Each side pod of an arcade race car ends in a pointed nose made of two shells, and this is the lower one. From the pod's front edge at its widest level, the upper shell's lower rim begins 3 mm ahead and ends 235 mm ahead, 148 mm wide throughout; below that level the pod's sides lean inward by 32 mm, and its front edge runs back by 65 mm, over its full depth of 95 mm. The nose should continue the pod's lines, hang no lower than the pod, and survive a kick; left and right together make 200 a year.

I fold it from one blank of 1.52 mm DC01: a bottom, two sides and a front. The back stays open toward the pod, and the top is closed by the upper shell, to which the rim is welded.

The sides lean in at the pod's own slope, so the lines of the sides run through. At the front I stop at 66 mm deep, where the bottom is 104 mm wide. A bottom that stayed level from there would meet the pod 29 mm above the pod's own bottom: the pod's lower edges would break off in a step, and its mouth would stand open below the nose. So the bottom slopes, from the pod's own 95 mm deep and 84 mm wide at the rear to 66 mm and 104 mm at the front. Its rear edge is cut parallel to the pod's raked front, with an even gap of 3 mm along the pod, or 2.5 mm square to the edges, so the two can be finished and fitted apart. The front slopes back 35 mm on its way down, for the pointed look.

Three bends join the four faces, and only the two short front corners need welding. That also boxes in the end that gets kicked. The shell is symmetrical, so one part serves left and right.

The model, in build123d:

```python
"""Nose bottom. y runs forward and z up; z = 0 is the waist, the pod's widest level, where the pod's front edge lies at y = 205."""

import math
from build123d import *

THIN = 1.52
SEAM = 0.2  # each flange stands back so far from a welded corner
POD_WIDE = 74
POD_BOTTOM = (42, -95)
POD_FRONT, NOSE_FRONT, NOSE_BOTTOM = (110, 205, 140), (365, 440, 405), -66  # y at the top, the waist and the bottom; NOSE_BOTTOM is the z of the nose's bottom at its front end
EZ = Vector(0, 0, 1)


def both(half):
    """An outline from its right half; points on the middle line stand once."""
    return [*half, *[(-p[0], *p[1:]) for p in half[::-1] if p[0]]]


def handed(points, hand):
    return [(hand * p[0], *p[1:]) for p in points]


def folded(t, out, *facets):
    """Sheet of thickness t on the side `out` of the first facet. Each later facet is bent, at an inside radius of t, about the edge that it shares
    with the earliest facet that has one; where two facets meet otherwise, they leave a seam."""
    rims = [[Vector(p) for p in facet] for facet in facets]
    normal = lambda rim: sum((a.cross(b) for a, b in zip(rim, rim[1:] + rim[:1])), Vector()).normalized()
    sides = lambda rim: list(zip(rim, rim[1:] + rim[:1]))
    same = lambda a, b: (a - b).length < 1e-4
    if normal(rims[0]).dot(Vector(out)) < 0:
        rims[0].reverse()
    shared = []
    for j in range(1, len(rims)):
        found = [(i, a, b, same(a, c)) for i in range(j) for a, b in sides(rims[i]) for c, d in sides(rims[j]) if same(a, c) and same(b, d) or same(a, d) and same(b, c)]
        if found[0][3]:
            rims[j].reverse()
        shared += [(i, j, a, b, k == 0) for k, (i, a, b, _) in enumerate(found)]
    normals, faces, bends = [normal(rim) for rim in rims], [Face(Wire.make_polygon(rim)) for rim in rims], []
    for i, j, a, b, bent in shared:
        along, angle = (b - a).normalized(), normals[i].get_angle(normals[j])
        inward = {i: normals[i].cross(along), j: along.cross(normals[j])}
        hollow = inward[j].dot(normals[i]) > 0
        back = (t * (1 + hollow) if bent else t * hollow) * math.tan(math.radians(angle / 2)) + SEAM * (not bent)
        for k in (i, j):
            p, q = a - along * 2 * back, b + along * 2 * back
            faces[k] = max((faces[k] - Face(Wire.make_polygon([p - inward[k], q - inward[k], q + inward[k] * back, p + inward[k] * back]))).faces(), key=lambda f: f.area)
        if bent:
            bends.append((i, j, a, along, (b - a).length, inward, back, angle, hollow))
    solids = [Solid.extrude(face, n * t) for face, n in zip(faces, normals)]
    for i, j, a, along, length, inward, back, angle, hollow in bends:
        ends = [[s for v in faces[k].vertices() if abs((Vector(v) - a).dot(inward[k]) - back) < 1e-4 and -3 * back <= (s := (Vector(v) - a).dot(along)) <= length + 3 * back] for k in (i, j)]
        p, q = (a + inward[i] * back + along * s for s in (max(map(min, ends)), min(map(max, ends))))
        hinge = Axis(p + normals[i] * t * (2 if hollow else -1), normals[i].cross(normals[j]))
        solids.append(Solid.revolve(Face(Wire.make_polygon([p, q, q + normals[i] * t, p + normals[i] * t])), angle, hinge))
    return solids[0].fuse(*solids[1:], tol=1e-4).clean().solid() if bends else solids[0]


def pod_shell(edge, rear, front, closed, t=THIN, rear_edge=None):
    """Half of a six-sided tube, from the waist to its top or bottom edge (x, z); rear, front: y at the waist and at that edge.
    rear_edge: (x, z) of that edge's rear end, if it slopes."""
    (x, z), (rear_x, rear_z) = edge, rear_edge or edge
    side = [(rear_x, rear[1], rear_z), (x, front[1], z), (POD_WIDE, front[0], 0), (POD_WIDE, rear[0], 0)]
    with BuildPart() as shell:
        add(folded(t, EZ * z, both(side[:2]), side, handed(side, -1), *[both(side[1:3])] * closed))
    return shell.part


share = NOSE_BOTTOM / POD_BOTTOM[1]

result = pod_shell((POD_WIDE + (POD_BOTTOM[0] - POD_WIDE) * share, NOSE_BOTTOM), (POD_FRONT[1] + 3, POD_FRONT[2] + 3), NOSE_FRONT[1:], True, rear_edge=POD_BOTTOM)
```
